Cells in a battery pack rest in saddles and need light pressure from above, so that they do not rattle or lift in a shock. Two of these parts, fixed to the underside of the lid, give it.

- Four cells of 18.4 mm diameter lie side by side at 20.6 mm pitch; each pad crosses all four.
- Nominal gap from the cells' tops to the lid: 1.3 mm. Cells may be up to 0.2 mm thicker.
- The lid is flat to 0.2 mm for 34 mm either way from the row's middle.
- Vents on both sides leave a plain lane 4.2 mm wide, and must stay open.
- The pads are fitted by hand before the lid goes on.
- The lid is set down 2.5 mm short of its place and slides home along the row, with the pads already pressed on the cells.
- 100,000 a year.

The gap varies with the cells, so the pad has to be soft and thicker than the gap. Foam of 2 mm is squeezed to 1.3 mm, or 35%. Over a cell 0.2 mm thicker it goes to 1.1 mm, or 45%, and still gives.

A width of 4 mm fits the lane between the vents with 0.1 mm to spare on each side. A pad set half a millimetre off by hand laps the vents on one side by 0.4 mm, about a tenth of their 4.2 mm width, and they stay open. The outer cells' crowns are 30.9 mm from the middle, so a length of 67 mm carries the pad 2.6 mm past each of them. Before the lid slides its 2.5 mm, the leading end is still 0.1 mm past its crown. The corners are R0.5.

It is cut from adhesive-backed sheet on a steel-rule die. The backing holds it to the lid while the lid is turned over, set down and slid home, with no pocket or pin to mould.

The part in FreeCAD (millimetres):

```python
"""Foam pad."""

import FreeCAD as App
import Part
from FreeCAD import Vector

FOAM = (4, 67, 2)  # squeezed to 1.3 between cover and cells

pad = Part.makeBox(*FOAM, Vector(-FOAM[0] / 2, -FOAM[1] / 2, 0))
upright = [
    e for e in pad.Edges
    if abs(e.Vertexes[0].Z - e.Vertexes[1].Z) > 1e-6
]
result = pad.makeFillet(0.5, upright)

Part.show(result)
```
